This is the visible belly of a white humanoid robot, between a round pelvis and a wide chest. A metal spine carries the torso; this part holds the battery and closes the gap.

Datum: the centre of the pelvis's top face; x to the side, y to the back, z up.
- Pelvis: 102 mm across, with pilot holes for 3.5 mm screws at radius 44 mm, at 20, 160, 230 and 310°.
- A spine socket, 28 mm square and centred at y = 22, stands on the pelvis. The part is lowered over it.
- Chest: underside at z = 163, outline 284 × 160 mm with 8 mm corners. 3 mm screws for plastic come level through its walls at x = ±110, z = 172; the walls' inner faces are at y = −74 and +77. Its floor has notches 13 mm wide below them.
- Battery cradle, about 0.5 kg: underside at z = 107, 3.5 mm screws at x = ±81, y = −24.
- Leg cables pass down the middle.
- 10 a year, without moulds.

The outline has to go from a round waist to a nearly square-cornered box, so I loft it through eight sections, from 108 mm across to 284 × 160 mm. The inside follows with its own sections, which keep the wall near 3 mm where the bowl slopes. A shape like this without a mould means printing, and PA12 powder needs no supports inside the bowl.

At the waist a 4 mm flange takes the four pelvis screws. Its opening is 79 mm across, because the far corners of the spine socket lie 38.6 mm from the axis.

The chest's screws come in level, above the joint. Four lugs 12 mm wide therefore rise 14 mm above the rim, inside the chest's walls, with 2.3 mm pilot holes. In 13 mm notches they have 0.5 mm to each side, for two wide prints that shrink differently.

Two 9 mm posts grow from the sloping wall to carry the battery cradle, each with a 2.7 mm pilot hole.

CAD program (CadQuery, mm):

```python
"""Abdomen. Here z counts from the floor the robot stands on: the brief's datum, the pelvis's top face, is at z = 780."""

import math
import cadquery as cq

WALL = 3
SMALL_PILOT = 2.3
BIG_PILOT = 2.7
BIG_CLEAR = 4.0
WAIST_Z = 780
CHEST_Z = 943
CHEST_DEPTH = 160
ABDOMEN = [(780, 108, 108, 53), (795, 110, 109, 53), (812, 119, 112, 54), (833, 148, 120, 54), (858, 204, 133, 50),
           (885, 256, 147, 38), (914, 280, 157, 20), (943, 284, 160, 8)]  # z, width, depth, corner radius
WAIST_SCREW_R, RIM_SCREW_X, RIM_SCREW_Z, LUG_W, LUG_IN = 44, 110, 952, 12, 64
BATTERY_Y = -24
BATTERY_Z = 890
CRADLE_SCREW_X = 81


def polar(radius, angles):
    return [(radius * math.cos(math.radians(a)), radius * math.sin(math.radians(a))) for a in angles]


def slab(width, depth, radius, z, thickness):
    """A rounded rectangle at the height z, extruded upwards."""
    return cq.Workplane("XY", origin=(0, 0, z)).rect(width, depth).extrude(thickness).edges("|Z").fillet(radius)


def lofted(rows):
    """A smooth body through rows of (z, width, depth, corner radius)."""
    sections = []
    for z, width, depth, radius in rows:
        outline = cq.Workplane("XY", origin=(0, 0, z)).rect(width, depth).val()
        sections.append(outline.fillet2D(radius, outline.Vertices()))
    return cq.Workplane(obj=cq.Solid.makeLoft(sections))


def rods(d, spots, z, length):
    """Round rods from the height z, upwards or, with a negative length, downwards."""
    return cq.Workplane("XY", origin=(0, 0, z)).pushPoints(spots).circle(d / 2).extrude(length)


WAIST_SCREWS = polar(WAIST_SCREW_R, (20, 160, 230, 310))
CRADLE_SCREWS = [(s * CRADLE_SCREW_X, BATTERY_Y) for s in (-1, 1)]
RIM_SCREWS = {-1: WALL - CHEST_DEPTH / 2, 1: CHEST_DEPTH / 2}  # y of their heads: in the chest's front wall, 3 mm back behind a removable cover, and in its back wall
LUG_TOP = RIM_SCREW_Z + 5


def rim_lugs(s, head):
    """They rise from the abdomen inside the chest's walls, so that a level driver reaches their screws."""
    inner, outer = s * LUG_IN, head - s * (WALL + 0.1)
    return (
        cq.Workplane("XY", origin=(0, 0, CHEST_Z - 3))
        .pushPoints([(x, (inner + outer) / 2) for x in (-RIM_SCREW_X, RIM_SCREW_X)])
        .rect(LUG_W, abs(outer - inner))
        .extrude(LUG_TOP - (CHEST_Z - 3))
    )


def rim_holes(s, head, d, depth):
    return (
        cq.Workplane("XZ", origin=(0, head, 0))
        .pushPoints([(x, RIM_SCREW_Z) for x in (-RIM_SCREW_X, RIM_SCREW_X)])
        .circle(d / 2)
        .extrude(s * depth)
    )


def abdomen_room():
    """The rows of the inside: the wall is kept even where the bowl slopes."""
    rows = []
    for k, (z, width, depth, radius) in enumerate(ABDOMEN):
        a, b = ABDOMEN[max(k - 1, 0)], ABDOMEN[min(k + 1, len(ABDOMEN) - 1)]
        less = [2 * WALL * math.hypot(1, (b[i] - a[i]) / 2 / (b[0] - a[0])) for i in (1, 2)]
        rows.append((z, width - less[0], depth - less[1], radius - WALL - 0.5))
    return rows


def make_abdomen():
    _, width, depth, radius = ABDOMEN[-1]
    room = lofted(abdomen_room()).cut(rods(9, CRADLE_SCREWS, BATTERY_Z - 3, -70))
    waist_ring = cq.Workplane("XY", origin=(0, 0, WAIST_Z)).circle(52.5).circle(39.5).extrude(4)
    bowl = (
        lofted(ABDOMEN)
        .cut(room)
        .cut(rods(BIG_PILOT, CRADLE_SCREWS, BATTERY_Z - 3, -12))
        .union(waist_ring)
        .cut(rods(BIG_CLEAR, WAIST_SCREWS, WAIST_Z, 4))
        .union(slab(width - 3, depth - 3, radius + 1, CHEST_Z - 3, 3))
        .cut(slab(width - 18, depth - 24, 12, CHEST_Z - 3, 3))
    )
    for s, head in RIM_SCREWS.items():
        bowl = bowl.union(rim_lugs(s, head)).cut(rim_holes(s, head, SMALL_PILOT, 17))
    return bowl


result = make_abdomen()
```
